This is the frame of a 1 kW wind alternator: it joins two end caps, holds the stator and sheds 200 W to wind blowing along it, at -30 to +40 °C, and 3,000 are needed a year. Measured from its rear end, the stator core (128.2 mm across, 105 long, pushed in from the front while the frame is hot) starts at 27.5 mm, an M8 x 16 dog-point screw enters the core's side at 80 mm in line with a cap screw, and the front cap's joint face lies at 160 ± 0.1 mm; the spigots are 127.96 mm across in front and 125.96 behind, 7 mm long, with O-rings standing 0.5 mm proud of the bore all round, and each cap has eight M6 screws on a 140 mm circle, reaching 17.5 mm in at the front and 12.5 at the rear. It carries 500 N m of bending and 70 N m of torque, within 180 mm across.

The section is the same from end to end and must conduct heat, so I extrude it in 6063-T6, saw it and bore it. Forty fins, 1.8 mm thick and 5.8 high, run along the wind.

The tube is 148 mm across. An M6 thread on the 140 mm circle would leave only 1 mm of wall outside it, so eight 12 mm ribs back the screws. The threads are 20 mm deep. One rib also takes the M8 dog screw.

The bore is 128 mm from the front and 126 mm for the last 27.5 mm. The 1 mm step stops the core, whose 0.2 mm of interference grips it. Both mouths open by 0.9 mm a side over 2 mm, so the O-rings enter without being cut.

Bending is no concern: 500,000/140,000 mm³ = 3.6 MPa in the plain tube.

CAD program (CadQuery, mm):

```python
"""Housing. Extruded tube with five fins between each two screw ribs; z = 0 is its rear end."""

from math import radians, tan
import cadquery as cq

BODY_D, HOUSING_L, TUBE_D = 160, 160, 148
FIN_PLACES, FIN_TIP_D, FIN_ROOT_R, RIB_D = 48, 159.6, 0.8, 12
FIN_T = 1.8  # the least wall of an extrusion this large
SCREWS, SCREW_PCD = 8, 140
SCREW_D = 6
SCREW_DRILL, SCREW_TAP_L, SCREW_DRILL_L = 5, 20, 24
FRONT_BORE, REAR_BORE = 128, 126  # the step between them stops the stator
MOUTH_L, MOUTH_W = 2, 0.9  # lead-in for the O-rings
RIM_T = 8.5
STACK_L = 105
GRUB_D = 8
HOUSING_Z = -RIM_T - HOUSING_L
STACK_FRONT_Z = -36
STACK_Z = STACK_FRONT_Z - STACK_L
MIDDLE_Z = STACK_Z + STACK_L / 2


def lean(height, angle):
    return height * tan(radians(angle))


def revolved(corners):
    """A solid of revolution about Z from the corners (r, z) of its half section."""
    return cq.Workplane("XZ").polyline(corners).close().revolve(360, (0, 0), (0, 1))


def tapped_hole(thread_d, thread_l, drill_d, drill_l):
    return revolved([(0, 0), (thread_d / 2, 0), (thread_d / 2, -thread_l), (drill_d / 2, -thread_l),
                     (drill_d / 2, -drill_l), (0, -drill_l - lean(drill_d / 2, 20))])


def ridge(width):
    """A round-topped fin or rib on the tube, with its root radii."""
    length = width + FIN_TIP_D - TUBE_D
    slot = cq.Workplane().center((FIN_TIP_D - length) / 2, 0).slot2D(length, width).extrude(1)
    blank = cq.Workplane().circle(TUBE_D / 2).extrude(1).union(slot)
    blank = blank.edges("|Z").edges("<X").fillet(FIN_ROOT_R)
    window = (
        cq.Workplane()
        .box((BODY_D - SCREW_PCD) / 2, width + 4 * FIN_ROOT_R, 1, centered=(False, True, False))
        .translate((SCREW_PCD / 2, 0, 0))
    )
    return blank.intersect(window).faces("<Z").wires().toPending().extrude(HOUSING_L, combine=False)


front, rear, step = FRONT_BORE / 2, REAR_BORE / 2, STACK_Z - HOUSING_Z
hole = tapped_hole(SCREW_D, SCREW_TAP_L, SCREW_DRILL, SCREW_DRILL_L)
rib, fin = ridge(RIB_D), ridge(FIN_T)

housing = cq.Workplane().circle(TUBE_D / 2).extrude(HOUSING_L)
for place in range(FIN_PLACES):
    profile = fin if place % (FIN_PLACES // SCREWS) else rib
    housing = housing.union(profile.rotate((0, 0, 0), (0, 0, 1), place * 360 / FIN_PLACES))

housing = housing.cut(
    revolved([(0, 0), (rear + MOUTH_W, 0), (rear, MOUTH_L), (rear, step), (front, step),
              (front, HOUSING_L - MOUTH_L), (front + MOUTH_W, HOUSING_L), (0, HOUSING_L)])
)

for end_hole in (hole.translate((0, 0, HOUSING_L)), hole.rotate((0, 0, 0), (0, 1, 0), 180)):
    housing = housing.cut(
        cq.Workplane()
        .polarArray(SCREW_PCD / 2, 0, 360, SCREWS)
        .eachpoint(lambda loc: end_hole.val().moved(loc))
    )

housing = housing.cut(
    cq.Workplane("XZ", origin=(0, 0, MIDDLE_Z - HOUSING_Z)).circle(GRUB_D / 2).extrude(BODY_D)
)

result = housing
```
